Between a robot's roll reducer and the fork that holds its wrist lies a gap of 241 mm, which this part bridges. The reducer's output is 110 mm in diameter, with twelve M4 screws on a 102 circle and a 4 mm dowel at radius 51; a cable guard's flange, 44 × 3 mm, is held in the same joint on the axis. The housing round the reducer ends 4 mm behind the output's face and stands still while this part turns; its rim has a 3 mm zero notch, 45° up from the far (+y) side, which needs a fellow here. The fork's flat face is 100 mm high and has four M6 threads on a 67 circle and two 6 mm dowels on 72. On the axis a rubber cable seal, 52 mm across, stands 1.6 mm out of that face, and must be pressed flush round its edge. Once the fork is built up, its screws can be driven only from the reducer's end. Four cables lie coiled inside, at up to 32 mm radius, to take up ±180° of roll. The joint behind can bring 412 N m of bending, the roll drive 98 N m of twist. Light weight matters. 300 a year.

The part is a light, stiff tube with cables inside, so I cast it round a core in A356, with 6 mm walls, which the draft thins to 5.3 near the corners. Near the reducer it is round, 98 mm outside at the waist; there 412 N m gives about 11 MPa. It then steps out to a rounded square 100 mm high, to match the fork. The core follows the four corners, so no heavy lump is left in them to shrink. The two end walls are heavy, about 22 mm thick as cast at the reducer and 19 at the fork, so each needs a feeder.

The fork end is a 16 mm wall, 14 under the screw heads, with a 40 mm hole for the cables; round the hole, the wall presses the seal flush. Its four M6 screws sit inside, and four 20 mm holes through the wall at the reducer's end let a driver reach them. No outside flange is needed.

One fork dowel goes in a reamed hole, the other in a slot, so that small errors of spacing don't jam them. The reducer seats in a 110 mm recess, with a slot for its dowel and a second recess for the guard. The rim round it is 3 mm high, which leaves 1 mm to the housing, and carries the zero notch.

The model, in FreeCAD:

```python
"""Forearm neck. The roll axis is x, and z is up. The reducer's output face is at x = -104, and the fork's face at x = -345."""

import math
import FreeCAD as App
import Part
from FreeCAD import Vector


def tan(degrees):
    return math.tan(math.radians(degrees))


def ring(count, circle, start=0):
    angles = [math.radians(start + 360 * k / count) for k in range(count)]
    return [(circle / 2 * math.cos(a), circle / 2 * math.sin(a)) for a in angles]


OVER, LEAD, DRAFT = 5, 0.5, 1.5  # height of a facing cut, lead-in chamfer, degrees of draft
STOCK = 2  # machining stock
PIN_PLAY, PIN_ROOM = 0.02, 0.5  # a dowel's play between the flanks of its slot; its room each way along the slot, and over its end
NOTCH_W, NOTCH_DEPTH = 3, 4
TAP_D, TAP_CORE, TAP_PITCH, TAP_DEPTH = 4, 3.3, 0.7, 10
SCREW_CLEAR = 6.6
J4_OUT_D = 110
J4_OUT_RING = ring(12, 102, 15)
J4_PIN_D, J4_PIN_PROUD, J4_PIN_RADIUS = 4, 5, 51
J4_OUT_X = -104
GUARD_FLANGE = (44, 3)
J4_MARK_ANGLE = 45  # from +y, the far side, up towards +z
FORE_H, NECK_EDGE, LIGHT_WALL, NECK_X, WAIST_X, WAIST_R, NECK_R, JOINT_X, JOINT_WALL = 100, 24, 6, -101, -163, 49, 58.5, -345, 14
NECK_SHOULDER = 12  # the neck's four corners step down to its waist over this length
NECK_SHOULDER_WALL = 8  # along the axis: the core follows the corners, so that no heavy place is left in them
THROAT_D = 40
JOINT_SCREWS, JOINT_DOWELS, JOINT_DOWEL_PROUD = ring(4, 67, 45), ring(2, 72), 8  # inside the neck
JOINT_DOWEL_D = 6


def spin(profile):
    """Revolves (radius, height) points about the x axis."""
    points = [Vector(x, r, 0) for r, x in profile]
    face = Part.Face(Part.makePolygon(points + points[:1]))
    return face.revolve(Vector(0, 0, 0), Vector(1, 0, 0), 360)


def slot(x, start, end, width, length):
    """A slot with round ends, whose centres lie along y; it runs from x towards +x."""
    r = width / 2
    a, b = Vector(x, start, -r), Vector(x, end, -r)
    c, d = Vector(x, end, r), Vector(x, start, r)
    outline = Part.Wire([
        Part.LineSegment(a, b).toShape(),
        Part.Arc(b, Vector(x, end + r, 0), c).toShape(),
        Part.LineSegment(c, d).toShape(),
        Part.Arc(d, Vector(x, start - r, 0), a).toShape(),
    ])
    return Part.Face(outline).extrude(Vector(length, 0, 0))


def drill(x, at, d, length):
    """A round hole from x towards +x."""
    return Part.makeCylinder(d / 2, length, Vector(x, at[0], at[1]), Vector(1, 0, 0))


def long_edges(shape):
    """The corner edges along x, without those halfway up the flanks."""
    return [e for e in shape.Edges if e.BoundBox.XLength > 1 and abs(e.CenterOfMass.z) > 1]


def forearm_neck_skin():
    half = FORE_H / 2
    narrow = half - half * tan(DRAFT)
    flank = [(narrow, -half), (half, 0), (narrow, half)]
    points = [Vector(WAIST_X, y, z) for y, z in flank + [(-y, z) for y, z in flank[::-1]]]
    body = Part.Face(Part.makePolygon(points + points[:1])).extrude(Vector(JOINT_X - WAIST_X, 0, 0))
    body = body.makeFillet(NECK_EDGE, long_edges(body))
    body = body.common(spin([(0, WAIST_X), (WAIST_R - 1, WAIST_X), (62, WAIST_X - NECK_SHOULDER), (62, JOINT_X - 20), (0, JOINT_X - 20)]))
    waist = spin([(0, NECK_X), (NECK_R, NECK_X), (NECK_R, NECK_X - 8), (WAIST_R, WAIST_X + 4), (WAIST_R, WAIST_X - 10), (0, WAIST_X - 10)])
    return body.fuse(waist).removeSplitter()


def forearm_neck_room():
    inside = FORE_H - 2 * LIGHT_WALL
    end = JOINT_X + JOINT_WALL + STOCK
    room = Part.makeBox(WAIST_X - end, inside, inside, Vector(end, -inside / 2, -inside / 2))
    room = room.makeFillet(NECK_EDGE - LIGHT_WALL, long_edges(room))
    step = WAIST_X - NECK_SHOULDER_WALL
    room = room.common(spin([(0, step), (WAIST_R - 1, step), (62, step - NECK_SHOULDER), (62, JOINT_X), (0, JOINT_X)]))
    r = WAIST_R - LIGHT_WALL
    core = spin([(0, -120), (r - 4, -120), (r, -124), (r, WAIST_X - 22), (THROAT_D / 2, WAIST_X - 22), (THROAT_D / 2, JOINT_X - OVER), (0, JOINT_X - OVER)])
    return room.fuse(core).removeSplitter()


# Seats for the reducer's output and the guard's flange, with lead-ins
out_r, guard_r = J4_OUT_D / 2, GUARD_FLANGE[0] / 2
guard_x = J4_OUT_X - GUARD_FLANGE[1]
neck_seat = spin([
    (0, NECK_X + OVER), (out_r + LEAD, NECK_X + OVER), (out_r + LEAD, NECK_X), (out_r, NECK_X - LEAD), (out_r, J4_OUT_X),
    (guard_r + LEAD, J4_OUT_X), (guard_r, J4_OUT_X - LEAD), (guard_r, guard_x),
    (15, guard_x), (15, NECK_X - 21), (0, NECK_X - 21),
])

# Zero mark
neck_mark = slot(NECK_X - NOTCH_DEPTH, NECK_R - 1, NECK_R + 3, NOTCH_W, NOTCH_DEPTH + 1)
neck_mark = neck_mark.rotated(Vector(0, 0, 0), Vector(1, 0, 0), J4_MARK_ANGLE)

# ways for the driver, which end in the seats of the fork screws
neck_access = [drill(JOINT_X + JOINT_WALL, p, 20, J4_OUT_X + 1 - JOINT_X - JOINT_WALL) for p in JOINT_SCREWS]

# Tapped holes, with a 140 degree drill point
tap_end = TAP_DEPTH + 3 * TAP_PITCH
tap = spin([
    (0, 1), (TAP_D / 2, 1), (TAP_D / 2, -TAP_DEPTH), (TAP_CORE / 2, -TAP_DEPTH),
    (TAP_CORE / 2, -tap_end), (0, -tap_end - TAP_CORE / 2 * tan(20)),
])
neck_taps = [tap.translated(Vector(J4_OUT_X, y, z)) for y, z in J4_OUT_RING]

neck_bolts = [drill(JOINT_X - 1, p, SCREW_CLEAR, JOINT_WALL + 3) for p in JOINT_SCREWS]

# one dowel centres the fork, and the other clocks it in a slot
neck_dowel = drill(JOINT_X - 1, JOINT_DOWELS[0], JOINT_DOWEL_D, JOINT_WALL + STOCK + 3)
dowel_y = -JOINT_DOWELS[0][0]
neck_slot = slot(JOINT_X - 1, dowel_y - PIN_ROOM, dowel_y + PIN_ROOM, JOINT_DOWEL_D + PIN_PLAY, JOINT_DOWEL_PROUD + PIN_ROOM + 1)

# Slot for the dowel that clocks the neck on the reducer's output
pin_depth = J4_PIN_PROUD + PIN_ROOM
neck_pin = slot(J4_OUT_X - pin_depth, -J4_PIN_RADIUS - PIN_ROOM, PIN_ROOM - J4_PIN_RADIUS, J4_PIN_D + PIN_PLAY, pin_depth + 1)

neck = forearm_neck_skin().cut(forearm_neck_room())
for tool in [neck_seat, neck_mark] + neck_access + neck_taps + neck_bolts + [neck_dowel, neck_slot, neck_pin]:
    neck = neck.cut(tool)

result = neck.removeSplitter()
Part.show(result)
```
